Cover the warm side of a small exhaust-gas cooler on a culture vessel, guide its fan's air past the fins and keep fingers out; 160 are needed a year. From the gas tube's axis (x across, y rearward) and the cooler's underside (z), a cold metal block 30 mm wide and 95 mm high, with 5 mm rounded edges, ends at y 9; behind it a 26 mm wide sink from z 6 to 84 has fins up to y 23.5, and a 25 mm fan, 7 mm thick, sits on them at z 71. Two M3-tapped posts end at y 24, at x −9, z 18 and x 9, z 47. The sink's own screws, with 5.7 mm heads at x 9, z 18 and x −9, z 47, must be reachable with the cover on, a 2.5 mm lead leaves at z 87, and the fins run about 25 K above the room while shedding 10 W.

The cover continues the block's outline, 30 x 95 mm with 5 mm edges, back to y 34. It is a thin shell with a stepped back and many slots, so it is powder printed in PA12, which needs no mould at 160 a year and stands fins at about 50 °C. Walls are 1.6 mm. It starts 0.3 mm behind the cold block. Powder printing holds about ±0.3 mm, which can just close that gap, so a front edge that touches the block is sanded back.

The back steps in from z 10 to 55, so the wall there rests on the two posts at y 24 and the screw heads lie inside the notch. Above it, the full depth leaves 1.9 mm behind the fan.

Six slots of 19 x 2.4 mm behind the fan let air in. It runs down the fins and out through five slots in the notch and three in the floor. Left open, the 1.9 mm gap behind the fan would give warm air 2 x 25 x 1.9 = 95 mm² above and below the fan to return to the inlet, against about 270 mm² of inlet slots, and the fins would run hotter than 25 K above the room. So a frame of soft foam, 25 mm square and 3 mm thick with a 23 mm hole, is stuck on the fan's back before the cover goes on, which squeezes it to 1.9 mm. Its corners cover the ends of the top and bottom slots and leave about 230 mm² of inlet. At 2.4 mm, no finger enters. Two 6.2 mm holes pass the sink's screws, so sink and cover come off together. A 3 mm hole takes the lead. A narrow slit runs up both sides beside the block.

The part in build123d (millimetres):

```python
"""Cooler cover. The fan draws air through the grille above the notch and drives it down the fins, out of the slots in the notch and the floor."""

from build123d import *

CLEAR = {3: 3.4, 4: 4.5, 5: 5.5, 8: 9, 12: 13.5}  # clearance holes
COOLER_W = 30
COOLER_H = 95
COOLER_R = 5
COOLER_FRONT, COOLER_FACE, COOLER_REAR = -7.5, 9, 34  # y from the condenser's axis; the block ends at the face, where the cover begins
COOLER_SLIT_W, COOLER_SLIT_H, COOLER_NOTCH_Y, COOLER_NOTCH_Z = 3, 68, 25.6, (10, 55)
COOLER_WALL = 1.6
COOLER_LEAD_Z = 87
COOLER_SCREWS, COOLER_COVER_SCREWS = ([(-x, 18), (x, 47)] for x in (9, -9))
COOLER_FAN_Z = 71  # a foam frame on the fan's back fills the 1.9 gap to the cover
COOLER_POST_Y = COOLER_NOTCH_Y - COOLER_WALL
SIDES = (-1, 1)


def both(xs):
    return [s * x for s in SIDES for x in xs]


def block(x, y, z):
    """A box between two values on each axis."""
    return Solid.make_box(x[1] - x[0], y[1] - y[0], z[1] - z[0], Plane((x[0], y[0], z[0])))


REARWARD = Plane((0, 0, 0), (-1, 0, 0), (0, 1, 0))  # u is -x, v is z, and the normal is y


def cooler_body(inset=0):
    """The rounded form that block and cover share, or the room that far inside it; the condenser is its z axis."""
    with BuildPart() as body:
        add(block(both([COOLER_W / 2 - inset]), (COOLER_FRONT + inset, COOLER_REAR - inset), (inset, COOLER_H - inset)))
        fillet(body.edges(), COOLER_R - inset)
    return body.part


(z0, z1), wall = COOLER_NOTCH_Z, COOLER_WALL
with BuildPart() as room:
    add(cooler_body(wall))
    add(block(both([COOLER_W]), (COOLER_POST_Y, COOLER_REAR), (z0 - wall, z1 + wall)), mode=Mode.SUBTRACT)
with BuildPart() as cover:
    add(cooler_body())
    split(bisect_by=REARWARD.offset(COOLER_FACE + 0.3), keep=Keep.TOP)
    with BuildSketch(Plane.YZ):
        with Locations((COOLER_REAR, (z0 + z1) / 2)):
            RectangleRounded(2 * (COOLER_REAR - COOLER_NOTCH_Y), z1 - z0, 2)
        with Locations((COOLER_FACE, 0)):
            RectangleRounded(2 * COOLER_SLIT_W, 2 * COOLER_SLIT_H, 1.5)
    extrude(amount=COOLER_W, both=True, mode=Mode.SUBTRACT)
    add(room.part, mode=Mode.SUBTRACT)
    with BuildSketch(REARWARD.offset(COOLER_POST_Y)):
        for z, slots in ((COOLER_FAN_Z, 6), ((z0 + z1) / 2, 5)):
            with Locations((0, z)):
                with GridLocations(0, 4, 1, slots):
                    SlotOverall(COOLER_W - 2 * COOLER_R - 1, 2.4)
        for points, d in ((COOLER_COVER_SCREWS, CLEAR[3]), (COOLER_SCREWS, 6.2), ([(0, COOLER_LEAD_Z)], 3)):
            with Locations(*points):
                Circle(d / 2)
    extrude(amount=COOLER_REAR, mode=Mode.SUBTRACT)
    with BuildSketch():
        with Locations((0, COOLER_POST_Y - 4.5)):
            with GridLocations(0, 4, 1, 3):
                SlotOverall(COOLER_W - 2 * COOLER_R - 1, 2.4)
    extrude(amount=wall, mode=Mode.SUBTRACT)

result = cover.part
```
